- Closes the top of a linear module's frame between two lengthwise slots. It stands still while a carriage passes beneath it.
- Datum: the frame's centre line and base. End blocks stand 415 mm apart and are its only supports. One block pulls it lengthwise with 110 N.
- Carriage pads 12 mm wide run 44 mm either side of centre, in slots 14 mm wide.
- Sealing bands, 19 x 1 mm, lie over these slots with their undersides at 59.5 mm. The inner edge of each must be guided here.
- The frame's top is at 64 mm, and a table passes at 65 mm. Below, the carriage's round boss reaches 55.5 mm at the centre, and its arms reach 52 mm.
- A hand pressing with 100 N must not push it onto the carriage.
- Dust, chips and oil. 1,000 a year.

The piece has one section over its whole length and guides a band along each edge, so I extrude it in 6063-T6, square the ends and anodise it. It is 74 mm wide, which leaves the 14 mm slots, and 7 mm thick, flush with the frame. A groove 2 mm high and 3.5 mm deep in each edge takes the band with 0.5 mm of room above and below.

Two flat voids save metal. Two ribs reach down to 54 mm where the carriage is low, 24 mm from centre. They stiffen the section to about 3,200 mm⁴ and give room for the screw ports. A 100 N push at mid-length bends it by 100 x 414.5³ / (48 x 70,000 x 3,200) = 0.7 mm, less than the 1.5 mm above the boss.

The ports are tapped M4 at both ends, so one end can be screwed tight and the other pulled. Two 3 mm pin holes at each end set its position. At 414.5 mm it is 0.5 mm short and cannot force the blocks apart.

CAD program (FreeCAD, mm):

```python
"""Cover."""

import math
import FreeCAD as App
import Part
from FreeCAD import Vector

TAP_DRILL = {3: 2.5, 4: 3.3, 5: 4.2, 6: 5}
FRAME_L = 415
FRAME_H = 64
DIE_R = 0.5
SLOT_W, BAND_GROOVE_W, BAND_GROOVE_H, JAW_Z = 14, 21, 2, 57
PIN_FIT = 0.02
COVER_GAP = 0.5  # the cover seats on the drive block and ends short of the idle block
COVER_L = FRAME_L - COVER_GAP
COVER_PINS = [(18.5, 60.5), (-18.5, 60.5)]
COVER_PIN_D = 3
COVER_PIN_L = 10
COVER_SCREWS, COVER_TAP = [(24, 58), (-24, 58)], 12
COVER_WALL, COVER_RIB_Z, COVER_RIB_W, COVER_VOID_W = 2, 54, 7, 14
RAIL_Y = 44
BAND_T = 1
ROLLER_D = 54
ROLLER_Z = 32.5
BAND_Z = ROLLER_Z + ROLLER_D / 2


def mouths(x, spots, way=1):
    """Hole mouths at (y, z) spots of an end face that looks along way * X."""
    return [(Vector(x, y, z), Vector(-way, 0, 0)) for y, z in spots]


def rounded(corners):
    """A polygon through (u, v, corner radius)."""
    points = [Vector(0, u, v) for u, v, radius in corners]
    arcs = []
    for i, (u, v, radius) in enumerate(corners):
        corner = points[i]
        back = (points[i - 1] - corner).normalize()
        ahead = (points[(i + 1) % len(points)] - corner).normalize()
        half_angle = back.getAngle(ahead) / 2
        reach = radius / math.tan(half_angle)
        middle = (back + ahead).normalize() * (radius / math.sin(half_angle) - radius)
        arcs.append((corner + back * reach, corner + middle, corner + ahead * reach))
    edges = []
    for i, arc in enumerate(arcs):
        edges.append(Part.LineSegment(arcs[i - 1][2], arc[0]).toShape())
        edges.append(Part.Arc(*arc).toShape())
    return Part.Face(Part.Wire(edges))


def flipped(corners):
    return [(-u, v, radius) for u, v, radius in reversed(corners)]


def symmetric(half):
    return rounded(half + flipped(half))


def bore(mouth, d, depth, lead_in=0):
    """The cutters of a flat-ended hole."""
    point, inward = mouth
    cutters = [Part.makeCylinder(d / 2, depth, point, inward)]
    if lead_in:
        cutters.append(Part.makeCone(d / 2 + lead_in, d / 2, lead_in, point, inward))
    return cutters


def drilled(mouth, d, depth, lead_in=0):
    """The cutters of a blind hole that ends in the drill's point."""
    point, inward = mouth
    tip = Part.makeCone(d / 2, 0, 0.3 * d, point + inward * depth, inward)
    return bore(mouth, d, depth, lead_in) + [tip]


def band_groove(way):
    """The grooved edge of a slot, from the top down: the frame's lip (1) or the cover (-1)."""
    edge, root = RAIL_Y + way * SLOT_W / 2, RAIL_Y + way * BAND_GROOVE_W / 2
    low = BAND_Z + (BAND_T - BAND_GROOVE_H) / 2
    high = low + BAND_GROOVE_H
    return [(y, z, DIE_R) for y, z in ((edge, FRAME_H), (edge, high), (root, high), (root, low), (edge, low), (edge, JAW_Z))]


def cover_section():
    rib = COVER_SCREWS[0][0]
    slope = JAW_Z - COVER_RIB_Z
    under = [(rib - COVER_RIB_W / 2 - slope, JAW_Z, 1), (rib - COVER_RIB_W / 2, COVER_RIB_Z, 1), (rib + COVER_RIB_W / 2, COVER_RIB_Z, 1), (rib + COVER_RIB_W / 2 + slope, JAW_Z, 1)]
    openings = []
    low, high = JAW_Z + COVER_WALL, FRAME_H - COVER_WALL
    for y in (-COVER_WALL / 2 - COVER_VOID_W, COVER_WALL / 2):
        openings.append(rounded([(y, low, 1), (y + COVER_VOID_W, low, 1), (y + COVER_VOID_W, high, 1), (y, high, 1)]))
    for y, z in COVER_SCREWS:
        circle = Part.Circle(Vector(0, y, z), Vector(1, 0, 0), TAP_DRILL[4] / 2)
        openings.append(Part.Face(Part.Wire(circle.toShape())))
    return symmetric(under + band_groove(-1)[::-1]).cut(openings).Faces[0]


section = cover_section().translated(Vector(-COVER_L / 2, 0, 0))
cover = section.extrude(Vector(COVER_L, 0, 0))
holes = []
for way in (1, -1):
    for mouth in mouths(way * COVER_L / 2, COVER_SCREWS, way):
        holes += bore(mouth, 4, COVER_TAP)
    for mouth in mouths(way * COVER_L / 2, COVER_PINS, way):
        holes += drilled(mouth, COVER_PIN_D - PIN_FIT, COVER_PIN_L / 2, 0.3)

result = cover.cut(holes).removeSplitter()
Part.show(result)
```
